A robot's tool head hangs on a vertical carriage face through this part. x is measured from the tool shaft's line, z from the machine table; the shaft lies 122 mm in front of the carriage.

- Carriage: M5 threads at x = ±30, z = 114.5 and 205.5; 4 mm dowels, 4 mm proud, at x = 15 and the same heights.
- Head frame in front, z = 120 to 176: M5 threads at x = ±24, z = 136 and 160; dowels at x = ±10, z = 148.
- Hood: inside half width 37.5 mm; four M3 screws from behind at x = ±33.5, z = 235 and 275.
- Cable bracket lying on top at z = 309, M4 screws at x = -32 and 15. Cables up to 6 mm thick, 34 mm in all, pass under it between them.

Two 100 W motors heat the hood. An earth wire ends here. Normal moment is 9 N m; a crash may put 2.6 kN down on the shaft's line. Build rate: 200 a year.

The crash sets the thickness. 2.6 kN × 122 mm = 317 N m, which over screw rows 91 mm apart is 3.5 kN at the upper row. At the frame's top edge, 29.5 mm below that row, a plate 74 × 8 mm sees about 130 MPa while the frame's joint stays closed. If it opens, the screw row at z = 160 comes near the 275 MPa at which 6061-T6 yields, so a crash calls for inspection. Eight millimetres also leaves 2 mm on each side of the bracket's M4 threads in the top edge.

It is milled from plate. The frame's screws are countersunk from behind, so the back lies flat on the carriage. Each dowel pair has one round hole and one slot.

Above z = 286 only a tongue, x = -37 to 20, goes on to the bracket. Its notch, 39 mm wide and 6.5 mm deep, passes the cables. Three upright slots, 60 × 8 mm, let warm air out of the hood.

The part in OpenSCAD (millimetres):

```openscad
// Head plate.

$fn = 96;
eps = 0.01;

SIDES = [-1, 1];
DOWEL_SLOT = [1, 0.02];  // a dowel's slot is so much longer and wider than its nominal size
PITCH_4 = 0.7;  // ISO metric coarse
CLEAR_3 = 3.4;
CLEAR_5 = 5.5;
SUNK_HEAD = 2.24;
POINT = 0.36;  // the drill's cone under a blind hole, in radii

ARM_Z = 160;
Y_ROW = 45.5;  // of the table's holes
Y_MOUNT = [-30, 30];
Y_DOWEL = [4, -15];  // diameter, place
HEAD_EARTH = [15, 255];
HEAD_BACK = 122;
SHELL_SCREWS = [33.5, [235, 275]];
PLATE = 8;
PLATE_HALF = 37;
PLATE_Z = [108, 286];
TONGUE = [-37, 20];
NOTCH = [-28, 11, 302.5];
OUTLETS = [60, 8, [-21, -9, 3], 255];
FRAME_SCREWS = [24, [136, 160]];
Y_BRACKET_Z = 309;
CORNER = 1;
INNER_CORNER = 5.5;

TONGUE_SCREWS = [NOTCH[0] - 4, NOTCH[1] + 4];
FRAME_DOWEL = 4;
FRAME_DOWELS = [for (s = SIDES) [s * 10, (FRAME_SCREWS[1][0] + FRAME_SCREWS[1][1]) / 2]];

// An upright slot, by its overall length and width.
module slot(length, width) {
    hull()
        for (s = SIDES)
            translate([0, s * (length - width) / 2])
                circle(d = width);
}

module dowel_slot(size, depth) {
    translate([0, 0, -eps])
        linear_extrude(depth + eps)
            slot(size + DOWEL_SLOT[0], size + DOWEL_SLOT[1]);
}

module through_hole(d) {
    translate([0, 0, -eps])
        cylinder(d = d, h = PLATE + 2 * eps);
}

// A blind hole with the drill's cone at its end.
module blind_hole(d, depth) {
    translate([0, 0, -eps])
        cylinder(d = d, h = depth + eps);
    translate([0, 0, depth - eps])
        cylinder(r1 = d / 2, r2 = 0, h = POINT * d / 2 + eps);
}

module countersunk_hole(size, clear) {
    head = SUNK_HEAD * size / 2;
    through_hole(clear);
    translate([0, 0, -eps])
        cylinder(r1 = head + eps, r2 = clear / 2, h = head - clear / 2 + eps);
}

module tapped_blind_hole(size, pitch, depth) {
    translate([0, 0, -eps])
        cylinder(d = size, h = depth + eps);
    blind_hole(size - pitch, depth + 2 * pitch);
}

module plan() {
    offset(r = CORNER) offset(delta = -CORNER)
        offset(r = -INNER_CORNER) offset(delta = INNER_CORNER)
            polygon([
                [-PLATE_HALF, PLATE_Z[0]],
                [PLATE_HALF, PLATE_Z[0]],
                [PLATE_HALF, PLATE_Z[1]],
                [TONGUE[1], PLATE_Z[1]],
                [TONGUE[1], Y_BRACKET_Z],
                [NOTCH[1], Y_BRACKET_Z],
                [NOTCH[1], NOTCH[2]],
                [NOTCH[0], NOTCH[2]],
                [NOTCH[0], Y_BRACKET_Z],
                [TONGUE[0], Y_BRACKET_Z]
            ]);
}

// The holes across the plate, from its back at z = 0 to its front.
module head_plate_holes() {
    // table
    for (x = Y_MOUNT, s = SIDES)
        translate([-x, ARM_Z + s * Y_ROW, 0])
            through_hole(CLEAR_5);

    // frame
    for (s = SIDES, z = FRAME_SCREWS[1])
        translate([s * FRAME_SCREWS[0], z, 0])
            countersunk_hole(5, CLEAR_5);

    // shell
    for (s = SIDES, z = SHELL_SCREWS[1])
        translate([s * SHELL_SCREWS[0], z, 0])
            through_hole(CLEAR_3);

    // table dowel: a reamed hole, and a slot that points at it
    translate([-Y_DOWEL[1], ARM_Z - Y_ROW, 0])
        blind_hole(Y_DOWEL[0], 5 + 1);
    translate([-Y_DOWEL[1], ARM_Z + Y_ROW, 0])
        dowel_slot(Y_DOWEL[0], 5);

    // frame dowel: a reamed hole, and a slot that points at it
    translate(FRAME_DOWELS[0])
        through_hole(FRAME_DOWEL);
    translate(FRAME_DOWELS[1])
        rotate([0, 0, 90])
            dowel_slot(FRAME_DOWEL, PLATE + eps);

    // earth
    translate(HEAD_EARTH)
        through_hole(4);
}

difference() {
    translate([0, HEAD_BACK, 0])
        rotate([90, 0, 0])
            difference() {
                linear_extrude(PLATE)
                    difference() {
                        plan();
                        for (x = OUTLETS[2])
                            translate([x, OUTLETS[3]])
                                slot(OUTLETS[0], OUTLETS[1]);
                    }
                head_plate_holes();
            }

    // bracket
    for (x = TONGUE_SCREWS)
        translate([x, HEAD_BACK - PLATE / 2, Y_BRACKET_Z])
            rotate([180, 0, 0])
                tapped_blind_hole(4, PITCH_4, 10);
}
```
